- Holds a small boat's motor to a fork on the hull, so that two screws facing the hatch release it.
- Datum: the motor shaft's axis.
- In front, the motor's face has a 17.5 mm boss, 4.5 mm long, and M4 threads 14.5 mm to either side. The can is 42 mm across, and 44 mm from 16 mm ahead of this face.
- Behind is a shaft housing with a 38 mm flange. It takes the same two screws, and alone centres the boss, of which it needs at least 2 mm.
- Outside the flange, the fork offers M4 threads 28 mm to either side. Their screws have 7.6 mm heads and go in from the motor's side.
- The hull floor is 24 mm below the axis.
- Loads: 10 N along the shaft and 0.15 N m.
- 200 a year, one in each boat.

All four screws lie on one line, so a flat strip with round ends is enough: 74 mm long and 28 mm high, 10 mm clear of the floor.

Thickness is a balance. The boss must reach through the plate into the housing, and 2 mm of plate leaves it 2.5 mm there. For strength, take the 10 N over the 56 mm between the outer screws. At the middle, only 28 − 18 = 10 mm of height remains: 10 × 56 / 4 / (10 × 2² / 6) = 21 MPa, even without the flange's help.

The centre hole is 18 mm, 0.25 mm clear all round the boss. The plate thus can't compete with the housing for the motor's alignment. The four screw holes are 4.5 mm for the same reason. At 28 mm out, the screw heads pass the can's widest part by 2.2 mm.

Laser-cutting from 5052 sheet makes the whole part; tumbling takes off the burrs.

CAD program (FreeCAD, mm):

```python
"""Motor plate. Clamped between housing and motor; the screws in its ears face the hatch"""

import FreeCAD as App
import Part
from FreeCAD import Vector

SIDES = (1, -1)  # either side of the shaft
CLEAR = {3: 3.4, 4: 4.5}
MOTOR_BOSS = (17.5, 4.5)
MOTOR_SCREWS = 29
BRACKET_T = 2
BRACKET_W = 74
BRACKET_HOLE_X = 28
PLATE_H = 28
MOTOR_HOLES = [Vector(s * MOTOR_SCREWS / 2, 0, 0) for s in SIDES]
PLATE_HOLES = [Vector(s * BRACKET_HOLE_X, 0, 0) for s in SIDES]

r = PLATE_H / 2
x = BRACKET_W / 2 - r
outline = Part.Wire([
    Part.LineSegment(Vector(-x, -r, 0), Vector(x, -r, 0)).toShape(),
    Part.Arc(Vector(x, -r, 0), Vector(x + r, 0, 0), Vector(x, r, 0)).toShape(),
    Part.LineSegment(Vector(x, r, 0), Vector(-x, r, 0)).toShape(),
    Part.Arc(Vector(-x, r, 0), Vector(-x - r, 0, 0), Vector(-x, -r, 0)).toShape(),
])
plate = Part.Face(outline).extrude(Vector(0, 0, BRACKET_T))

holes = [Part.makeCylinder(MOTOR_BOSS[0] / 2 + 0.25, BRACKET_T)]
for p in MOTOR_HOLES + PLATE_HOLES:
    holes.append(Part.makeCylinder(CLEAR[4] / 2, BRACKET_T, p))
plate = plate.cut(holes)

result = plate
Part.show(result)
```
